Round a robot's touchscreen lies a 2 mm acrylic bezel, 529 × 324 mm outside. The display's frame, 495.6 × 292.2 mm, supports only its inner part. Press the outer part and it would give. Please design what supports it there.

The datum is the front edge of the surrounding housing, a formed ABS tray. Its opening is 530 × 325 mm with 5.5 mm corners, and narrows by about 0.4 mm a side at 9 mm depth, where the wall begins to slope inward. The display's frame and the bezel's underside both lie 2.5 mm below the edge. The display goes in from the front after your part and must come out again for service.

A finger presses with 30 N anywhere on the bezel. One per robot, 100 a year.

The bezel needs support all the way round, so the part is a closed flat frame. Its top lies level with the display's frame, and the bezel rests on both.

I rout it from 6 mm ABS sheet, with a 3 mm cutter for the opening's 1.5 mm corners. A laser would melt and char the edge that is to be cemented, and ABS gives off hydrogen cyanide as it burns. ABS cements to the ABS housing, and 6 mm of edge gives the joint height. From 2.5 mm below the housing's edge the frame reaches down to 8.5 mm, just before the wall slopes inward.

Outside it measures 529 × 324 mm with 5.5 mm corners, 0.5 mm a side less than the opening at the front, which leaves room for the taper. The inner opening is 498.6 × 295.2 mm. That is 1.5 mm clear of the display on every side, so the display lifts out past it. About 15 mm of width remains, and it carries the bezel's overhang right to its edge.

CAD program (build123d, mm):

```python
"""Bezel seat. Cemented into the housing's rim, level with the display's frame: the bezel lies on it out to its edge.
z = 0 is its underside, 8.5 mm below the housing's front edge, and z points to the front."""

from build123d import *

SUB = Mode.SUBTRACT
SCREEN_W = 535
SCREEN_H = 330
SCREEN_R = 8
TRAY_WALL = 2.5
BEZEL_GAP, SEAT_T, SEAT_GAP = 0.5, 6, 1.5  # the bezel's seat
DISPLAY = (495.6, 292.2, 14.2)

gap = TRAY_WALL + BEZEL_GAP
with BuildPart() as frame:
    with BuildSketch():
        RectangleRounded(SCREEN_W - 2 * gap, SCREEN_H - 2 * gap, SCREEN_R - TRAY_WALL)
        RectangleRounded(DISPLAY[0] + 2 * SEAT_GAP, DISPLAY[1] + 2 * SEAT_GAP, SEAT_GAP, mode=SUB)
    extrude(amount=SEAT_T)

result = frame.part
```
